- When a fitter pushes a switch box up onto a bus duct, two of these snap behind the duct's side rails and hold the box until he tightens its screws.
- Datum: the box's flat back and its centreline.
- Duct: its face lies 4 mm from the back. The rail's outer side is 100 mm from the centreline and 30 mm deep, with a 4 mm radius at the front edge and a square back edge.
- Fixing points in the back: two 3 mm rivets, 82 mm from the centreline and 14 mm apart along the duct.
- Load: the box weighs 80 N, so 40 N on each.
- It goes on by a straight push, without tools, and a finger must be able to free it.
- Indoors; 4,000 a year.

A snap hook has to bend far and come back, so I chose thin spring steel: C45, 0.6 mm thick and 25 mm wide. It is cut by laser, formed soft, then hardened to 42 HRC and phosphated.

The foot lies flat in the 4 mm between box and duct. The leg runs down 1 mm outside the rail, then turns in to a ledge 34.5 mm from the back. The rail's back edge is at 34, which leaves 0.5 mm to snap over. The ledge reaches 4.8 mm behind the rail.

To pass the rail the leg bends out by those 4.8 mm: 3 × 210,000 × 0.6 × 4.8 / (2 × 35²) = 740 MPa. Mild steel would stay bent; this temper springs back.

Hanging, 40 N at the rail's edge bends the foot hardest, at its rivet holes: 40 × 18 / 1.12 = 640 MPa, which this temper also carries. Holding a tilted box is to be tested.

Past the ledge the strip slopes outwards to 104 mm from the centreline. This guides the rail in, and its free end, 30 mm behind the rail, is where the finger pulls.

The part in CadQuery (millimetres):

```python
"""Duct hook."""

from math import atan2, cos, sin
import cadquery as cq

RIVET3_HOLE = 3.2
DUCT_W, DUCT_FACE, RAIL = 200, 4, 30  # width over the rails, distance from the box, depth of the rails
RAIL_EDGE = -DUCT_FACE - RAIL
REACH = 66
HANGER_X = DUCT_W / 2 + 1
HOOK_T = 0.6
HOOK_RIVETS = [(82, -7), (82, 7)]

ledge = RAIL_EDGE - 0.5
heel_x, tip_x, tip_z = HANGER_X - 6.5, HANGER_X + 3, 2 - REACH
lean = atan2(tip_x - heel_x, ledge - tip_z)  # of the last leg, from the vertical

# the two sides of the strip, with sharp corners
near = [(75, -HOOK_T), (HANGER_X, -HOOK_T), (HANGER_X, ledge), (heel_x, ledge), (tip_x, tip_z)]
far = [
    (75, 0),
    (HANGER_X + HOOK_T, 0),
    (HANGER_X + HOOK_T, ledge - HOOK_T),
    (heel_x + HOOK_T * cos(lean) / (1 - sin(lean)), ledge - HOOK_T),
    (tip_x + HOOK_T * cos(lean), tip_z + HOOK_T * sin(lean)),
]
hook = cq.Workplane("XZ").polyline(near + far[::-1]).close().extrude(25 / 2, both=True)

# bends: inside radius 2 * HOOK_T, outside radius one thickness more
inside = [near[1], near[2], far[3]]
outside = [far[1], far[2], near[3]]
for corners, radius in [(inside, 2 * HOOK_T), (outside, 3 * HOOK_T)]:
    for x, z in corners:
        hook = hook.edges(cq.selectors.NearestToPointSelector((x, 0, z))).fillet(radius)

hook = hook.faces(">Z").workplane(origin=(0, 0, 0)).pushPoints(HOOK_RIVETS).hole(RIVET3_HOLE)

result = hook
```
